The bottom frame of a small tracked carrier needs a member on each side that joins the front face of its rear sill, taken as y = 0, to the rear face of a cross member at y = 244 mm. Both neighbours are box sections 40 mm high with level tops and undersides; a sheet-metal battery floor lies on those tops, and a rubber track runs 15 mm outside the sill's end. In the worst case, shocks included, the sill hangs from this member with 1,000 N at its own centre line, 20 mm behind y = 0, in mud and rain, and 400 members are needed a year.

The member acts as a cantilever from the cross member: 1,000 N × 264 mm = 264 N m at its front end. Box tube of 40 x 40 x 1.5 mm in S235 has a section modulus of 2,745 mm³ with its rounded corners, so the stress is 96 MPa, well under the steel's 235. The 40 mm height also brings its top level with both neighbours, so the battery floor lies flat on all three.

Stock tube needs only two square saw cuts, 244 mm apart, and no tool of its own. Both ends are welded shut against the neighbours' upright faces. The top and bottom walls meet the 3 mm rounds of the neighbours' corners, so the weld fills the groove there, and on top it is ground flush for the floor. A 4 mm hole at mid-length, through one wall only, lets the hot air out during welding; the rail is fitted with that hole downward, away from the floor. Powder coat goes on after welding.

The model, in CadQuery:

```python
"""Rear rail, drawn along x about its middle with the vent hole on top.

Fitted, it runs along y from the sill's front face, y = 0, to y = 244, with the hole downward.
"""

import cadquery as cq

SKIN = 1.5
TUBE_R = 3
VENT = 4  # lets the air out of welded tubes
BASE = 40
TAIL_Y = -354
SILL_Y = TAIL_Y + BASE / 2
CROSS_Y = (-50, 146)  # centre lines of two cross members, the rail's own first; TAIL_Y, SILL_Y and these count from 314 mm ahead of the sill's front face
w = BASE
h = BASE
length = CROSS_Y[0] - SILL_Y - BASE
holes = [(0, 0, VENT)]
wall = SKIN

bore = (
    cq.Workplane("XY")
    .box(length, w - 2 * wall, h - 2 * wall)
    .edges("|X")
    .fillet(TUBE_R - wall)
)
tube = cq.Workplane("XY").box(length, w, h).edges("|X").fillet(TUBE_R).cut(bore)
for x, y, d in holes:
    tube = tube.cut(cq.Workplane("XY").center(x, y).circle(d / 2).extrude(h))

result = tube
```
